- Job: hold a power board above a robot's battery, and hold the battery down through a foam pad.
- Datum: centreline x = 0, trunk floor z = 0, y rearward from the hip axis.
- Pack (180 g): x ±52.5, y −16 to 18, top at z 68.5. The pad on it, 114 × 30 × 2, is centred on y 1 and should be squeezed by 0.5.
- Battery tray: front lip's outer face at y −21, top at z 67.5, M2 threads at x ±20, z 52 and 57.5.
- Power board: underside at z 76, M3 holes at (±52, −28) and (±20, −8).
- Eight sockets hang under the board's front edge, over x ±45.3 and y −31 to −26. With their plugs they reach 16 down, and must be free from below.
- Trunk sides: inner faces at x ±64.
- Loads: plugs pushed in by hand; the pack thrown upward in a fall.
- Quantity: 20 a year.

The pad sets the height. With the pack's top at z 68.5 and 1.5 mm of squeezed foam, the underside lies at z 70. A 2 mm sheet of 5052, laser-cut with a single fold, does both jobs.

The folded tab, 52 wide, lies on the front of the tray's lip and takes four M2 screws there, so the shelf lifts off forward with its board on.

The hanging sockets decide the plan view. Between x ±46.5 the shelf stops at the fold, behind the sockets. Outside them two arms, 11 wide, run forward to y −33 and carry the board's front corners. Press-in standoffs 6 mm long bring the board to z 76 without nuts underneath, where the pad lies. At 115 wide the shelf stays 6.5 mm clear of each trunk side.

The model, in CadQuery:

```python
"""Board shelf. Carries the power board, and roofs the pack but for its rear 2 mm; its tab is screwed to the tray's front lip, where the screws end flush."""

import math
import cadquery as cq

THICK = 2
M2_CLEAR = 2.2
CLINCH_HOLE = 4.2
LEG_HALF_HIGH = 19.5  # Kondo KRS-6003HV
SHIM_THICK = 2.5
PACK, PACK_Y = (105, 34, 23), 1  # three-cell pack of 2 Ah
TRAY_PAD = 2
PAD = (114, 30)
CUSHION = (96, 21, 3)
TRAY_Z = 2 * LEG_HALF_HIGH + SHIM_THICK  # on shims, so that the yaw servos' stubs end 0.7 under the tray's face
TRAY_WIDE, PACK_FOOT = PACK[1] + 2 * CUSHION[2] + 2 * THICK, THICK + TRAY_PAD
PACK_SQUEEZE = 0.5
SHELF_Z = TRAY_Z + PACK_FOOT + PACK[2] + TRAY_PAD - PACK_SQUEEZE
SHELF_HALF, SHELF_WING, SHELF_TAB, SHELF_SCREWS = 57.5, 46.5, (26, 48), [(x, z) for x in (-20, 20) for z in (52, 57.5)]
POWER = (116, 28)
POWER_Y = -18
POWER_HOLES = [(s * x, y) for x, y in ((52, -10), (20, 10)) for s in (-1, 1)]


def both_sides(*half):
    """Corners with their mirror images across the second axis."""
    return [*half, *((-x, y) for x, y in reversed(half))]


SHELF_FRONT = PACK_Y - TRAY_WIDE / 2 - THICK

half, foot = SHELF_TAB
start, front, rear = SHELF_FRONT + 2 * THICK, POWER_Y - POWER[1] / 2 - 1, PACK_Y + PAD[1] / 2

shelf = (
    cq.Workplane("XY", origin=(0, 0, SHELF_Z + THICK))
    .polyline(both_sides((SHELF_WING, start), (SHELF_WING, front), (SHELF_HALF, front), (SHELF_HALF, rear)))
    .close()
    .extrude(-THICK)
    .edges("|Z")
    .fillet(2)
    .pushPoints([(x, POWER_Y + y) for x, y in POWER_HOLES])
    .hole(CLINCH_HOLE, THICK)
)

# The tab and its bend, drawn from the side
bend_z = SHELF_Z - THICK
mid = THICK * math.sqrt(0.5)
tab = (
    cq.Workplane("YZ")
    .moveTo(SHELF_FRONT, foot)
    .lineTo(SHELF_FRONT, bend_z)
    .tangentArcPoint((start, SHELF_Z + THICK), relative=False)
    .lineTo(start, SHELF_Z)
    .threePointArc((start - mid, bend_z + mid), (SHELF_FRONT + THICK, bend_z))
    .lineTo(SHELF_FRONT + THICK, foot)
    .close()
    .extrude(half, both=True)
    .edges("|Y and <Z")
    .fillet(2)
    .copyWorkplane(cq.Workplane("XZ", origin=(0, SHELF_FRONT, 0)))
    .pushPoints(SHELF_SCREWS)
    .hole(M2_CLEAR, THICK)
)

result = shelf.union(tab)
```
